A 15-pole D-sub plug has to face rearward on top of a motor, with its wires led down into the body. This piece holds it and shields the wires.

Datum: the underside of a metal base plate, on the axis of its collar; z up, x rearward. The plate is 25.7 mm square and 2.2 mm thick. Its four M3 screws stand on a 19.8 mm square, with 5.6 mm heads up to z = 4.6. The collar is 14 mm across and reaches z = 9.5, with three flats 5.5 mm from the axis above z = 4.6. On its rear side is an M2.5 thread at z = 6.4. A 1.5 mm O-ring lies round the collar's foot, and a wire bush's head, 9 mm across, stands 1.3 mm above its top.

The D-sub's flange is 39.2 × 12.5 mm, with screws 33.3 mm apart. The body behind it is 27 × 10 mm, and the solder cups reach 5 mm in. Another connector stands 29 mm to one side of the axis.

Cables are plugged by hand. IP55, up to 90 °C; 3,000 a year.

Hands and cables will knock this piece, so I mould it in PA6 with 30 % glass.

It is a flat box, 43 mm wide and 11 mm deep, on a round neck. The width takes the D-sub's flange and leaves 7.5 mm to the next connector. The depth leaves 9 mm behind the plug for solder cups and wires, with a 2 mm front wall. The box starts at z = 5.4, clear of the screw heads, and the 21.6 mm neck passes between them.

Inside the neck, a gland presses the O-ring against the collar. Matching flats with 0.05 mm play stop the hood from turning when a cable is tugged, so one M2.5 screw in a small rear boss is enough.

The mould parts through the neck's axis. The D-sub's cutout and two coring pockets open rearward with it, and one slide from below forms the gland and the leaning passage for the wires.

CAD program (CadQuery, mm):

```python
"""Hood."""

import cadquery as cq

DRAFT_SHORT = 5
DRAFT_LIGHT = 1
CLEAR = {2.5: 2.9, 3: 3.4, 4: 4.5}  # clearance holes
GROOVE_W = 2
GROOVE_DEPTH = 1.15
HOOD_PLATE, HOOD_NECK_D = 2.2, 21.6
HOOD_W, HOOD_DEPTH, HOOD_BOTTOM, HOOD_TOP, HOOD_CORNER = 43, 11, 5.4, 24, 2
HOOD_CONE = ((7, 0, HOOD_NECK_D / 2), (22.8, 3.8, 4.6))  # height, middle along X, radius
WAY_CONE = ((9.8, 0, 5.3), (18.2, 2.2, 3.2))  # the same inside
HOOD_WALL, HOOD_BOSS_D, HOOD_CORING, HOOD_CORING_AT = 2, 6.2, (10, 3.2, 1), (14.6, 9)
COLLAR_OUTSIDE = 14
COLLAR_FLAT, COLLAR_FLAT_Z, COLLAR_PLAY = 5.5, 4.6, 0.05  # three flats above the O-ring keep the hood from turning
DIMPLE_D, DIMPLE_DEPTH, DIMPLE_Y, DIMPLE_Z = 1, 0.5, 17.6, 13.4
HOOD_SCREW_Z = 6.4
HOOD_SCREW_SEAT = 11.5
DSUB_Z, DSUB_PITCH, DSUB_CUTOUT, DSUB_PILOT = 17.2, 33.3, (27.8, 10.8, 1.5), 2.4  # DA-15, IEC 60807


def slabs(places, width, height, radius):
    return cq.Sketch().push(places).rect(width, height).reset().vertices().fillet(radius).reset()


def beyond_flats(play=0.0):
    """What the three flats take off the collar; the side with the screw stays round."""
    flat, z = COLLAR_FLAT + play, COLLAR_FLAT_Z + 4 * play
    height = WAY_CONE[0][0] - z
    within = (
        cq.Workplane("XY", origin=(flat, 0, z))
        .rect(4 * flat, 2 * flat)
        .extrude(height, taper=DRAFT_LIGHT)
    )
    return cq.Workplane("XY", origin=(0, 0, z)).circle((COLLAR_OUTSIDE + 1) / 2).extrude(height).cut(within)


def leaning_cone(rings):
    (z0, x0, r0), (z1, x1, r1) = rings
    return (
        cq.Workplane("XY", origin=(x0, 0, z0))
        .circle(r0)
        .transformed(offset=(x1 - x0, 0, z1 - z0))
        .circle(r1)
        .loft()
    )


def hood_way():
    """The O-ring's gland, the seat for the collar, and the wires' way up from it."""
    gland, mouth = COLLAR_OUTSIDE / 2 + GROOVE_DEPTH, HOOD_PLATE + 0.3
    seat = (
        cq.Workplane("XY", origin=(0, 0, HOOD_PLATE))
        .circle(COLLAR_OUTSIDE / 2 + COLLAR_PLAY)
        .extrude(WAY_CONE[0][0] - HOOD_PLATE, taper=DRAFT_LIGHT)
    )
    return (
        cq.Workplane("XZ")
        .polyline([
            (0, HOOD_PLATE),
            (gland + 0.3, HOOD_PLATE),
            (gland, mouth),
            (gland, HOOD_PLATE + GROOVE_W),
            (0, HOOD_PLATE + GROOVE_W),
        ])
        .close()
        .revolve(360, (0, 0, 0), (0, 1, 0))
        .union(seat)
        .cut(beyond_flats(COLLAR_PLAY))
        .union(leaning_cone(WAY_CONE))
    )


body = (
    cq.Workplane("YZ")
    .placeSketch(slabs([(0, (HOOD_BOTTOM + HOOD_TOP) / 2)], HOOD_W, HOOD_TOP - HOOD_BOTTOM, HOOD_CORNER))
    .extrude(HOOD_DEPTH, taper=DRAFT_LIGHT)
)
neck = (
    cq.Workplane("XY", origin=(0, 0, HOOD_PLATE))
    .circle(HOOD_NECK_D / 2)
    .extrude(HOOD_CONE[0][0] - HOOD_PLATE)
)
boss = (
    cq.Workplane("ZY", origin=(HOOD_SCREW_SEAT, 0, HOOD_SCREW_Z))
    .circle(HOOD_BOSS_D / 2)
    .extrude(3, taper=-2 * DRAFT_LIGHT)
)
body = body.union(neck).union(leaning_cone(HOOD_CONE)).union(boss).cut(hood_way())

dimples = (
    cq.Workplane("YZ")
    .pushPoints([(DIMPLE_Y, DIMPLE_Z), (-DIMPLE_Y, DIMPLE_Z)])
    .circle(DIMPLE_D / 2)
    .extrude(DIMPLE_DEPTH, taper=DRAFT_SHORT)
)

# seen from the rear, looking in: x runs along Z, y along Y
rear = cq.Workplane("ZY", origin=(HOOD_DEPTH, 0, 0))
pocket = HOOD_DEPTH - HOOD_WALL
width, height, radius = DSUB_CUTOUT
cutout = rear.placeSketch(slabs([(DSUB_Z, 0)], height, width, radius)).extrude(pocket, taper=DRAFT_LIGHT)
pilots = (
    rear.pushPoints([(DSUB_Z, -DSUB_PITCH / 2), (DSUB_Z, DSUB_PITCH / 2)])
    .circle(DSUB_PILOT / 2)
    .extrude(pocket, taper=DRAFT_LIGHT)
)
width, height, radius = HOOD_CORING
y, z = HOOD_CORING_AT
coring = rear.placeSketch(slabs([(z, -y), (z, y)], height, width, radius)).extrude(pocket, taper=DRAFT_LIGHT)

screw = (
    cq.Workplane("YZ", origin=(COLLAR_OUTSIDE / 2 - 1, 0, HOOD_SCREW_Z))
    .circle(CLEAR[2.5] / 2)
    .extrude(HOOD_DEPTH)
)

result = body.cut(dimples).cut(cutout).cut(pilots).cut(coring).cut(screw)
```
